- Turns with a thermostat's dial, ends its rotation, opens the switch at OFF and gives OFF a catch.
- Datum: dial axis and this part's rear face at OFF. Angles run counterclockwise from +x, seen from the front; the dial turns counterclockwise from OFF and moves 1.18 forward.
- Spindle: 4.8 square, sides at -30 degrees, staked behind.
- Stop block: radii 9.7 to 15.9, heights -0.3 to 3.7. Its faces are parallel to the radii at 97 degrees (OFF) and 37 degrees (hottest), 2.5 from each. The OFF face ends at a radius of 11.4, at the slot for the switch spring's tail.
- Switch spring's tail: to be held at y = 15.3 at OFF, against 12 N.
- Catch: 1.3 wire, its nose 8.5 from the axis at 180 degrees, heights 2.3 to 3.6. Lifting it 0.7 takes 25 N.
- Wave spring on the front face: bore 10.5, outside 13.5, up to 80 N.
- Above 3.7, stay within a radius of 9.7.
- Torque: 1.5 N m.
- 100,000 yearly.

One flat finger does two jobs. It is 5 mm wide, so its flanks lie flat on both stop faces, and its round end reaches 15.4 mm, which puts it against the tail at OFF.

The worst case is 1.5 N m taken on the hottest face at the end of the flank, 12.9 mm out: 116 N, bending the finger at the washer's edge with 744 N mm. Over 1.5 x 5²/6 = 6.25 mm³ that is 119 MPa, well within S355 steel. The washer is 1.5 mm thick, blanked in a progressive die and zinc plated.

The catch works on a tooth turned up from the same sheet, 2.4 mm wide and 4.3 mm high, so it passes the wire's full thickness. Its outside is at 9.2 mm, which lifts the nose by 0.7 mm and still clears the 9.7 mm opening. It stands 68 degrees ahead of the finger, 15 degrees short of the nose at OFF. The 13 mm disc carries the wave spring.

The model, in OpenSCAD:

```openscad
// Stop washer, drawn with its tooth along x; at OFF it stands 165 degrees counterclockwise from here.

$fn = 96;

flat_angle = -30;
washer_t = 1.5;
square = 4.8;
washer_d = 13;
finger_w = 5;
finger_l = 15.4;
off_angle = 97;
tooth_w = 2.4;
tooth_h = 4.3;
tooth_bend = 1.2;
tooth_angle = 68;
tooth_r = washer_d / 2 + tooth_bend + washer_t;
outer_bend = tooth_bend + washer_t;

function arc(center, r, from, to, steps = 24) =
    [for (i = [0:steps])
        let (a = from + (to - from) * i / steps)
        center + r * [cos(a), sin(a)]];

module finger() {
    hull()
        for (x = [finger_w / 2, finger_l - finger_w / 2])
            translate([x, 0])
                circle(d = finger_w);
}

// Without the tooth, which points along x.
module washer() {
    rotate(-tooth_angle)
        linear_extrude(washer_t)
            difference() {
                offset(r = -washer_t / 2)
                    offset(delta = washer_t / 2)
                        union() {
                            circle(d = washer_d);
                            finger();
                        }
                rotate(flat_angle - off_angle)
                    square(square + 0.15, center = true);
            }
}

// The tooth is a strip of bent sheet that starts inside the washer.
module tooth() {
    bend_center = [tooth_r - outer_bend, outer_bend];

    rotate([90, 0, 0])
        linear_extrude(tooth_w, center = true)
            polygon(concat(
                [[square, 0]],
                arc(bend_center, outer_bend, -90, 0),
                [[tooth_r, tooth_h], [tooth_r - washer_t, tooth_h]],
                arc(bend_center, tooth_bend, 0, -90),
                [[square, washer_t]]
            ));
}

union() {
    washer();
    tooth();
}
```
